Please design the cover for the elbow motor of a welding robot, one per robot, 300 a year. Hire customers bump this corner into fixtures, and there is spatter and grinding dust about.

The datum is the centre of the elbow's machined side face, 170 mm square. Its opening has bevelled corners and is 156 mm across. Four M5 threads sit at ±73.5 mm both ways. The motor stands out of the opening on the centre line: 80 mm square, then an encoder cap 66 mm across, ending 96 mm from the face. Two plugs leave its upper side, and their leads rise to 65 mm above the centre. Nothing touches the cover in normal work. It must come off without disturbing any lead.

Knocks decide the form here. A thin sheet box would dent onto the encoder, so I use an A356 sand casting with 4 mm walls, which is also affordable at 300 a year.

The cup is 114 mm deep, which leaves 14 mm beyond the encoder. Inside it is 157 mm wide at the mouth and narrows with 1.5° of draft to about 152 mm, so the leads at 65 mm stay clear.

The corners are bevelled by 28 mm. That leaves room on the 166 mm square, 7 mm thick flange for the four screws outside the cup, within reach of a straight key. Each has a 10 mm spot face, because a screw head should not bear on an as-cast surface. The far end is bevelled by 15 mm, so a glancing blow slides off. The flange's underside is faced to sit flat.

The part in build123d (millimetres):

```python
"""Motor cover. The origin is the centre of the elbow's side face; z points away from the elbow, and the brief's upper side is +y."""

import math
from collections import namedtuple
from functools import cache
from build123d import *

CLEARANCE = {3: 3.4, 4: 4.5, 5: 5.5, 6: 6.6, 8: 9, 10: 11, 12: 14, 16: 17.5}
LEAD_IN = 0.5
DRAFT = 1.5
RIGHT = (1, 0, 0)
BACK = (0, 1, 0)
UP = (0, 0, 1)
Holes = namedtuple("Holes", "kind face spots d depth through seat pitch", defaults=(False, None, None))
Bore = namedtuple("Bore", "face d depth fit lead", defaults=(True, LEAD_IN))
Notch = namedtuple("Notch", "face angle r out depth")
GAUGE_D = 6  # width of a notch; this cover has none


def face(origin, out):
    """A face through origin that looks along out; its own x is the part's x, or the part's y on side faces."""
    return Plane(origin, x_dir=BACK if out[0] else RIGHT, z_dir=out)


def corners(x, y):
    return [(x, y), (-x, y), (-x, -y), (x, -y)]


def clear(on, spots, screw, depth, seat=None):
    """Through holes for screws; seat is a counterbore or spot face (across, deep)."""
    return Holes("drill", on, spots, CLEARANCE[screw], depth, True, seat)


def tap_drill(d, pitch):
    return math.ceil(round((d - pitch) * 10, 3)) / 10


def spots_on(on, spots):
    return [on.location * Pos(x, y) for x, y in spots]


def notch_cutter(notch):
    """A slot with a round end, from the rim of a face inward."""
    with BuildPart(mode=Mode.PRIVATE) as slot:
        with BuildSketch(Plane(notch.face.location * Rot(0, 0, notch.angle))):
            with Locations(((notch.r + notch.out) / 2, 0)):
                SlotCenterToCenter(notch.out - notch.r, GAUGE_D)
        extrude(amount=-notch.depth)
    return slot.part


def machine(*features):
    """Cuts bores, holes and notches into the part that is being built."""
    cutters = []
    for f in features:
        if isinstance(f, Notch):
            cutters.append(notch_cutter(f))
            continue
        if isinstance(f, Bore):
            r = f.d / 2
            line, places = [(r + f.lead, 0), *[(r, -f.lead)] * bool(f.lead), (r, -f.depth)], [f.face.location]
        else:
            r, places = f.d / 2, spots_on(f.face, f.spots)
            line = [(f.seat[0] / 2, 0), (f.seat[0] / 2, -f.seat[1]), (r, -f.seat[1])] if f.seat else [(r, 0)]
            line.append((r, -f.depth))
            if f.kind in ("tap", "ream") and not f.through:  # the drill goes deeper than tap or reamer
                pilot, more = (tap_drill(f.d, f.pitch) / 2, 2 * f.pitch) if f.kind == "tap" else (r - 0.1, 1)
                line += [(pilot, -f.depth), (pilot, -f.depth - more)]
        tip = r / math.tan(math.radians(59)) if getattr(f, "kind", None) == "sink" else 0
        cutter = Solid.revolve(half_section([(0, 0), *line, (0, line[-1][1] - tip)]), 360, Axis.Z)
        cutters += [cutter.moved(place) for place in places]
    add(cutters, mode=Mode.SUBTRACT)


def half_section(points):
    """The face that is revolved about z, from (radius, z); a third number rounds that corner."""
    shape = Face(Wire.make_polygon([(p[0], 0, p[1]) for p in points]))
    for p in points:
        if len(p) > 2:
            shape = shape.fillet_2d(p[2], [shape.vertices().sort_by_distance((p[0], 0, p[1]))[0]])
    return shape


def rounded_box(on, width, height, radius):
    shape = Face(Wire.make_polygon(corners(width / 2, height / 2)))
    return shape.fillet_2d(radius, shape.vertices()).moved(on.location)


def lean(height):
    return height * math.tan(math.radians(DRAFT))


Hood = namedtuple("Hood", "width height depth bevel ear end")
J3_HOOD = Hood(166, 166, 114, 28, 9.5, 15)
HOOD_WALL = 4
HOOD_FLANGE = 7
HOOD_SEAT = (10, 1.5)  # spot faces for the covers' screws: across, deep


def hood_screws(hood):
    return corners(hood.width / 2 - hood.ear, hood.height / 2 - hood.ear)


def hood_outline(on, hood, inset, radius):
    """A rectangle with bevelled corners, drawn in by inset."""
    x, y, bevel = hood.width / 2 - inset, hood.height / 2 - inset, hood.bevel - inset * math.tan(math.radians(22.5)) * math.sqrt(2)
    points = [(x, bevel - y), (x, y - bevel), (x - bevel, y), (bevel - x, y), (-x, y - bevel), (-x, bevel - y), (bevel - x, -y), (x - bevel, -y)]
    shape = Face(Wire.make_polygon(points))
    return shape.fillet_2d(radius, shape.vertices()).moved(on.location)


def hood_cup(hood, wall=0):
    """A cup with bevelled corners and a bevelled end; with a wall, the room inside it."""
    edge, side = hood.depth - hood.end - 0.4 * wall, 0.5 + wall + lean(hood.depth - hood.end)
    with BuildPart() as cup:
        loft([hood_outline(Plane.XY.offset(z), hood, inset, 10 - wall) for z, inset in ((0, 0.5 + wall), (edge, side), (hood.depth - wall, side + hood.end - 0.6 * wall))], ruled=True)
    return cup.part


@cache
def hood_casting(hood):
    with BuildPart() as casting:
        add(hood_cup(hood))
        extrude(rounded_box(Plane.XY, hood.width, hood.height, 12), amount=HOOD_FLANGE, taper=DRAFT)
        add(hood_cup(hood, HOOD_WALL), mode=Mode.SUBTRACT)
    return casting.part


def hood_holes(hood):
    return [clear(face((0, 0, HOOD_FLANGE), UP), hood_screws(hood), 5, HOOD_FLANGE, HOOD_SEAT)]


with BuildPart() as cover:
    add(hood_casting(J3_HOOD))
    machine(*hood_holes(J3_HOOD))

result = cover.part
```
